A robot's column slides up and down a fixed post. Design the post. Heights count from its welded foot plate, x from its middle.

Front:
- four guide blocks, 34 × 61.4 mm, at x ±26, heights 630 and 910, with M4 threads at 26 × 26
- M8 x 1 sensors at (−9, 785), (9, 765), (0, 825), (0, 850)
- a stop with M6 threads at heights 701 and 731
- a 22 mm grommet at (26, 20)

Rear:
- 28 mm grommets at (−26, 20) and (−26, 760)
- a bracket with M3 screws at x −41 and −11, height 730

A cap closes the top at 970, with a screw from each side at 962. A 48 mm drive passes up the middle, and a 16 mm duct runs up the rear wall at x −26.

The arm loads the post with 120 N m forward. A tool 950 mm ahead may sink 2 mm from this. 50 a year.

The post must be hollow, stiff and flat where the guides sit. A 100 × 80 × 4 mm box in 6063-T6 leaves 92 × 72 mm inside for drive and duct. It is sawn to 970 mm and drilled in a jig.

Its second moment is (100 × 80³ − 92 × 72³) / 12 = 1.4 million mm⁴. With 120 N m over the 770 mm up to the guides' middle it leans 0.00095 rad, so the tool sinks 0.9 mm; the holes add a little.

Box section is not flat enough for guide blocks, and welding pulls it. Two pads, 68 mm high, are therefore milled 0.5 mm deep after welding.

The blocks' and the stop's screws go in from inside the box. Behind each hole the rear wall has a larger one, 9 or 11 mm, that passes screw and driver. The screws at x 0 and ±13 must go in before the drive's push tube, which then bars their way. The sensors screw into the 4 mm wall, four turns of their fine thread.

The model, in FreeCAD:

```python
"""Mast. Here z counts from the ground: the top of the foot plate, the brief's height 0, lies at z = 390. The front faces -y."""

import math
import FreeCAD as App
import Part
from FreeCAD import Vector

CLEAR = {2: 2.4, 2.5: 2.9, 3: 3.4, 4: 4.5, 5: 5.5, 6: 6.6, 8: 9}
FRONT = Vector(0, -1, 0)
BACK = Vector(0, 1, 0)


def grid(xs, ys):
    return [(x, y) for x in xs for y in ys]


def both(value):
    return (-value, value)


def bore(at, along, d, depth):
    """The cutter for a hole: a thread at its major diameter."""
    return Part.makeCylinder(d / 2, depth + 0.3, Vector(*at) - along * 0.3, along)


DECK_Z = 370
DECK_T = 10
DECK_TOP = DECK_Z + DECK_T
CABLE_HOLE = 22
STROKE, OVERTRAVEL, MAST, MAST_WALL, MAST_TOP = 500, 20, (100, 80), 4, 1360
MAST_FOOT_T = 10
MAST_Z = DECK_TOP + MAST_FOOT_T
MAST_CABLE_X = -26
MAST_CABLE_ZS = (410, 1150)
TRUNK_HOLE = 28
CHAIN_Z = 1110
CHAIN_SCREW_X = 15
GUIDE_X = 26
GUIDE_ZS = (1020, 1300)
GUIDE_SCREWS = grid(both(13), both(13))
PAD_DEPTH = 0.5
PAD_HALF = 34
CAP_SCREWS = grid(both(MAST[0] / 2), [0])
BUFFER_H = 18
LIMIT_SENSORS = [(-9, 1175), (9, 1155)]
DOWN_SENSORS = [(0, 1215), (0, 1240)]
STOP_LUG = (15, 20, 50)
LUG_Z = 488
STOP_SCREWS = (15, 45)
STOP_Z = LUG_Z + STOP_LUG[2] + STROKE + OVERTRAVEL + BUFFER_H


def guide_screws():
    return [(x + u, z + v) for x, z in grid(both(GUIDE_X), GUIDE_ZS) for u, v in GUIDE_SCREWS]


def mast_holes():
    y, wall = MAST[1] / 2, MAST_WALL + 1
    holes = [bore((x, -y, z), BACK, CLEAR[4], wall) for x, z in guide_screws()]
    holes += [bore((x, y, z), FRONT, 9, wall) for x, z in guide_screws()]  # the rear holes pass screw and driver
    holes += [bore((x, -y, z), BACK, 8, wall) for x, z in LIMIT_SENSORS + DOWN_SENSORS]
    for z in STOP_SCREWS:
        holes += [bore((0, -y, STOP_Z + z), BACK, CLEAR[6], wall), bore((0, y, STOP_Z + z), FRONT, 11, wall)]
    holes += [bore((MAST_CABLE_X + x, y, CHAIN_Z + 10), FRONT, 3, wall) for x in both(CHAIN_SCREW_X)]
    holes += [bore((MAST_CABLE_X, y, z), FRONT, TRUNK_HOLE, wall) for z in MAST_CABLE_ZS]
    holes.append(bore((-MAST_CABLE_X, -y, MAST_CABLE_ZS[0]), BACK, CABLE_HOLE, wall))
    return holes + [bore((x, 0, MAST_TOP - 8), Vector(-math.copysign(1, x), 0, 0), 4, wall) for x, _ in CAP_SCREWS]


height = MAST_TOP - MAST_Z
mast = Part.makeBox(MAST[0], MAST[1], height, Vector(-MAST[0] / 2, -MAST[1] / 2, MAST_Z))
inside = Part.makeBox(
    MAST[0] - 2 * MAST_WALL,
    MAST[1] - 2 * MAST_WALL,
    height + 2,
    Vector(MAST_WALL - MAST[0] / 2, MAST_WALL - MAST[1] / 2, MAST_Z - 1),
)
mast = mast.cut(inside)
for z in GUIDE_ZS:
    pad = Part.makeBox(2 * MAST[0], MAST[1] / 2 + PAD_DEPTH, 2 * PAD_HALF, Vector(-MAST[0], -MAST[1], z - PAD_HALF))
    mast = mast.cut(pad)
mast = mast.cut(mast_holes())

result = mast
Part.show(result)
```
